We need the straight top member of a lifting portal on a seabed sled, two a year. Measure from its middle. Each end is butt-welded to a 90 degree pipe elbow, 216.3 mm outside; the elbows' ends stand 694 mm apart, and the portal's legs 1,100 mm between axes. Lifting eyes sit on top at 300 mm either side. One eye may pull 80 kN upward, or both 40 kN each. The slings lean 24° fore and aft, to one hook, so an eye that pulls 80 kN upward also pulls 36 kN along the sled, 185 mm above the bar's axis. On one of the two portals, plates at 40 mm either side of the middle also hold a junction cage that weighs about 1 kN. The portal works in seawater down to 80 m, and is hoisted in and out.

The elbows settle the outside: stock pipe of 215.9 mm meets their 216.3 mm for a plain butt weld. It is S355, sawn square to 694 mm, which needs no tooling for two pieces.

The wall is 7.94 mm. With 80 kN on one eye, 250 mm from the leg's axis, the moment is 80 × 0.25 × 0.85 / 1.1 = 15.5 kNm. The slings' lean raises it to 15.5 / cos 24° = 17 kNm. The section modulus is 260,000 mm³, so the bending stress is 65 MPa. The pull along the sled also twists the bar by 36 × 0.185 = 6.7 kNm, which is 13 MPa of shear. Together that makes √(65² + 3 × 13²) = 69 MPa, a fifth of S355's yield strength.

A 25 mm hole goes through top and bottom at the middle. Water then fills the bar on the way down, so no outside pressure acts on it, and it drains on the way up. There the moment is only 11 kNm, and the hole lies clear between the cage's two plates. The bar is painted after welding.

CAD program (build123d, mm):

```python
"""Portal bar, along z from one end; its middle is at z = 347, and y is upright."""

from math import cos, radians, sin
from build123d import *

def sind(angle):
    return sin(radians(angle))


def cosd(angle):
    return cos(radians(angle))


FLOOD_D = 25  # the large hollow members flood, vent and drain through such holes
SIDE_Y = 550  # the legs' axes, from the bar's middle
PORTAL_D = 215.9
PORTAL_WALL = 7.94
PORTAL_BEND = 203
PORTAL_BAR = 2 * (SIDE_Y - PORTAL_BEND)


def holes(d, *centres):
    with Locations(*centres):
        Circle(d / 2, mode=Mode.SUBTRACT)


def flood_holes(d, at):
    """Through both walls of a pipe along z."""
    with Locations((0, 0, at)):
        Cylinder(FLOOD_D / 2, 2 * d, rotation=(90, 0, 0), mode=Mode.SUBTRACT)


def pipe(d, wall, length, mitres=(0, 0)):
    """Round pipe along z; a mitre turns the cut about y."""
    with BuildPart() as part:
        with BuildSketch(Plane.XY.offset(-d)):
            Circle(d / 2)
            if wall:
                holes(d - 2 * wall, (0, 0))
        extrude(amount=length + 2 * d)
        split(bisect_by=Plane((0, 0, 0), z_dir=(-sind(mitres[0]), 0, cosd(mitres[0]))))
        split(bisect_by=Plane((0, 0, length), z_dir=(-sind(mitres[1]), 0, cosd(mitres[1]))), keep=Keep.BOTTOM)
    return part.part


d = PORTAL_D
wall = PORTAL_WALL
length = PORTAL_BAR

with BuildPart() as part:
    add(pipe(d, wall, length))
    flood_holes(d, length / 2)

result = part.part
```
